Underneath a warehouse robot, an opening of 274 x 306 mm gives access to the lift, and this part closes it. It also carries three servo drivers and a DC converter, takes up their heat, and comes off whenever the lift is greased. Taking the opening's middle as datum, the floor plates around it have their undersides 29 mm above the ground and accept M5 screws at x = -100, 0 and 100, y = ±183. The drivers need M4 on 108 x 56 about (76, 117), (-76, 117) and (-76, -117), the converter on 88 x 40 about (76, -117). Two drive motors lie along x above the middle and dip to 29.4 mm above the ground; beyond x = ±117 their square flanges and gearboxes dip below 29. Four casters swivel about (±153, ±262), and at the height of the floor plates their wheels sweep 75 mm round. Nothing may hang lower than 20 mm. 150 a year.

Heat and frequent removal both point to aluminium. I take 4 mm 5052 sheet, laser-cut and anodised, with its underside 25 mm above the ground.

The moving motors shape it. A flat plate would leave them 0.4 mm, so a trough 50 mm wide and 2.5 deep is milled across the top. That gives 2.9 mm and leaves 1.5 of metal. The gearboxes go lower still, so the outline is notched at both sides, in to x = ±108 over 76 mm of length. Its four outer corners are cut aslant, which keeps them 6 mm clear of the casters' wheels.

Six countersunk M5 hold the plate, their heads flush so that nothing catches on the floor. The sixteen M4 holes are tapped in the plate itself. The drivers and converter sit flat on the metal, which spreads their heat, and they come down with the plate when it is lowered. The lower edges are broken by 0.3 mm, because a hand holds them at every greasing.

The model, in CadQuery:

```python
"""Belly plate."""

import cadquery as cq

CLEARANCE = 25
BELLY_T = 4
WALL_T = 5
FLOOR_Z = CLEARANCE + BELLY_T
BULKHEAD_Y = 170
WALL_X = 148
BAY_X, BAY_Y = WALL_X + WALL_T, BULKHEAD_Y + WALL_T
BELLY_SCREW_X = 100
BELLY_SCREW_Y = 183
BELLY_TROUGH = (50, 2.5)
BELLY_NOTCH = (108, 38)
DRIVER_X, DRIVER_Y, DRIVER_HOLES, CONVERTER_HOLES = 76, 117, (56, 108), (40, 88)
EDGE_BREAK = 0.3  # on cut edges that a hand meets
CLEAR = {3: 3.4, 4: 4.5, 5: 5.5, 6: 6.6, 8: 9}
SUNK_HEAD = {3: 6.72, 4: 8.96, 5: 11.2, 6: 13.44, 8: 17.92}
SIDES = (1, -1)


def grid(pattern, at):
    """The corners of a hole pattern that lies with its length along x."""
    return [(at[0] + a * pattern[1] / 2, at[1] + b * pattern[0] / 2) for a in SIDES for b in SIDES]


def mirrored(half):
    """The corners of an outline that is symmetric about x = 0, from those of its right half."""
    return half + [(-x, y) for x, y in reversed(half)]


DRIVERS = [(DRIVER_X, DRIVER_Y), (-DRIVER_X, DRIVER_Y), (-DRIVER_X, -DRIVER_Y)]  # left wheel, right wheel, lift
CONVERTER = (DRIVER_X, -DRIVER_Y)


def make_belly_plate():
    """It shuts the lift's bay, and carries and cools drivers and converter. Let down on six screws, it brings them out and bares the ball nuts for greasing."""
    (notch_x, notch_y), (width, depth) = BELLY_NOTCH, BELLY_TROUGH
    quarter = [(notch_x, notch_y), (BAY_X, notch_y), (BAY_X, BAY_Y), (BELLY_SCREW_X + 7, BELLY_SCREW_Y + 10)]
    notch_corners = cq.selectors.BoxSelector(
        (-notch_x - 1, -notch_y - 1, CLEARANCE), (notch_x + 1, notch_y + 1, FLOOR_Z)
    )
    belly = (
        cq.Workplane("XY", origin=(0, 0, CLEARANCE))
        .polyline(mirrored([(x, -y) for x, y in reversed(quarter)] + quarter))
        .close()
        .extrude(BELLY_T)
        .edges("|Z").edges(notch_corners).fillet(4)
        .edges("|Z and (>X or <X)").fillet(3)
        .edges("|Z and (>Y or <Y)").fillet(6)
        .faces("<Z").edges().chamfer(EDGE_BREAK)
    )
    belly = (
        belly.faces("<Z").workplane(origin=(0, 0, CLEARANCE))
        .rarray(BELLY_SCREW_X, 2 * BELLY_SCREW_Y, 3, 2)
        .cskHole(CLEAR[5], SUNK_HEAD[5], 90)
    )
    belly = (
        belly.faces(">Z").workplane(origin=(0, 0, FLOOR_Z))
        .pushPoints([p for at in DRIVERS for p in grid(DRIVER_HOLES, at)] + grid(CONVERTER_HOLES, CONVERTER))
        .hole(4)
    )
    trough = (
        cq.Workplane("XY", origin=(0, 0, FLOOR_Z - depth))
        .rect(2 * BAY_X, width)
        .extrude(depth)
    )
    return belly.cut(trough)


result = make_belly_plate()
```
